A hydraulic motor drives a dredger's auger by chain, and the plate that carries it must slide to tension that chain. Measure from the motor's axis in mid-travel. The motor has an SAE A flange: 82.55 mm pilot, four M12 screws on a 106.4 mm circle. The plate lies on an oil-filled case's wall, over a 104 mm wide, 120 mm high opening that it must keep covered, on a gasket squeezed to 0.8 mm. The wall has M8 threads in a pattern 112 mm wide and 176 mm high. Two M8 jack screws, 60 mm apart and 8.3 mm from the wall, come down through a block whose underside is 124 mm above the axis. The plate moves 5 mm up or down. The chain pulls down with 5.7 kN, 53 mm to one side of the axis and 52 mm beyond the wall side of the plate. Twenty a year.

The plate has to pass the chain's pull into the jack screws and stay flat on its gasket. I cut it from 15 mm S355 by laser, then bore the pilot and mill the slots.

It is 146 × 220 mm, so it overlaps the opening by 21 mm at the sides and 50 mm at top and bottom, and still covers it at either end of the travel. The top edge stands 14 mm below the jack block, which leaves 9 mm with the plate raised.

The pilot bore is 82.6 mm, with four 13.5 mm holes for the motor. Four upright slots, 9 mm wide, allow 10 mm of travel. Raising the plate 5 mm takes up 10 mm of chain.

Two M8 threads, 24 mm deep, enter the top edge at mid-thickness, with 3.5 mm of steel on each side. The chain pulls 53 mm off the axis, outside both screws, which stand 30 mm off it. If friction fails, the plate turns slightly until its slots bear on the wall's screws, and one jack screw holds all 5.7 kN, which is 156 MPa on 36.6 mm². An A4-70 screw yields at 450 MPa, so it holds.

The part in FreeCAD (millimetres):

```python
"""Motor slide."""

import math
import FreeCAD as App
import Part
from FreeCAD import Vector

G18, G14, G12, G34, G4 = 9.73, 13.16, 20.96, 26.44, 113.03  # ISO 228 pipe threads
PITCH = {3: 0.5, 4: 0.7, 5: 0.8, 6: 1, 8: 1.25, 10: 1.5, 12: 1.75, 16: 2, 20: 1.5, 27: 2, 35: 1.5, G18: 0.907, G14: 1.337, G12: 1.814, G34: 1.814, G4: 2.309}
TAP_DRILL = {3: 2.5, 4: 3.3, 5: 4.2, 6: 5, 8: 6.8, 10: 8.5, 12: 10.2, 16: 14, 20: 18.5, 27: 25, G18: 8.8, G14: 11.8, G12: 19.1, G34: 24.5}
CLEAR = {3: 3.4, 4: 4.5, 5: 5.5, 6: 6.6, 8: 9, 10: 11, 12: 13.5, 16: 17.5}
SAE_A_CIRCLE = 106.4
SAE_A_BORE = 82.6
SLIDE = (146, 220)
SLIDE_T = 15
SLIDE_TRAVEL = 10
SLIDE_SCREWS = (112, 176)
JACK_PITCH = 60
SIDES = (1, -1)  # left, right


def polar(r, degrees):
    return r * math.cos(math.radians(degrees)), r * math.sin(math.radians(degrees))


def grid(width, height):
    return [(a * width / 2, b * height / 2) for a in SIDES for b in SIDES]


def ring(diameter, count, start=0):
    return [polar(diameter / 2, start + k * 360 / count) for k in range(count)]


def drill(d, depth, spot):
    return Part.makeCylinder(d / 2, depth, spot, Vector(0, 0, -1))


def tap(d, depth, spot):
    """A blind thread; its core hole goes three pitches further."""
    core = drill(TAP_DRILL[d], depth + round(3 * PITCH[d]), spot)
    return drill(d, depth, spot).fuse(core).removeSplitter()


def holes(d, spots):
    return [Part.makeCylinder(d / 2, SLIDE_T, Vector(-SLIDE_T / 2, y, z), Vector(1, 0, 0)) for y, z in spots]


def slot(travel, d, y, z):
    """A through slot, upright, with its travel between the end centres."""
    x, r, h = -SLIDE_T / 2, d / 2, travel / 2
    a, b = Vector(x, y + r, z - h), Vector(x, y + r, z + h)
    c, e = Vector(x, y - r, z + h), Vector(x, y - r, z - h)
    wire = Part.Wire([
        Part.LineSegment(a, b).toShape(),
        Part.Arc(b, Vector(x, y, z + h + r), c).toShape(),
        Part.LineSegment(c, e).toShape(),
        Part.Arc(e, Vector(x, y, z - h - r), a).toShape(),
    ])
    return Part.Face(wire).extrude(Vector(SLIDE_T, 0, 0))


slide = Part.makeBox(SLIDE_T, *SLIDE, Vector(-SLIDE_T / 2, -SLIDE[0] / 2, -SLIDE[1] / 2))
corners = [e for e in slide.Edges if e.BoundBox.XLength > SLIDE_T / 2]
slide = slide.makeFillet(10, corners)

cuts = holes(SAE_A_BORE, [(0, 0)])
cuts += holes(CLEAR[12], ring(SAE_A_CIRCLE, 4, 45))
cuts += [slot(SLIDE_TRAVEL, CLEAR[8], y, z) for y, z in grid(*SLIDE_SCREWS)]
cuts += [tap(8, 24, Vector(0, s * JACK_PITCH / 2, SLIDE[1] / 2)) for s in SIDES]
slide = slide.cut(cuts).removeSplitter()

result = slide
Part.show(result)
```
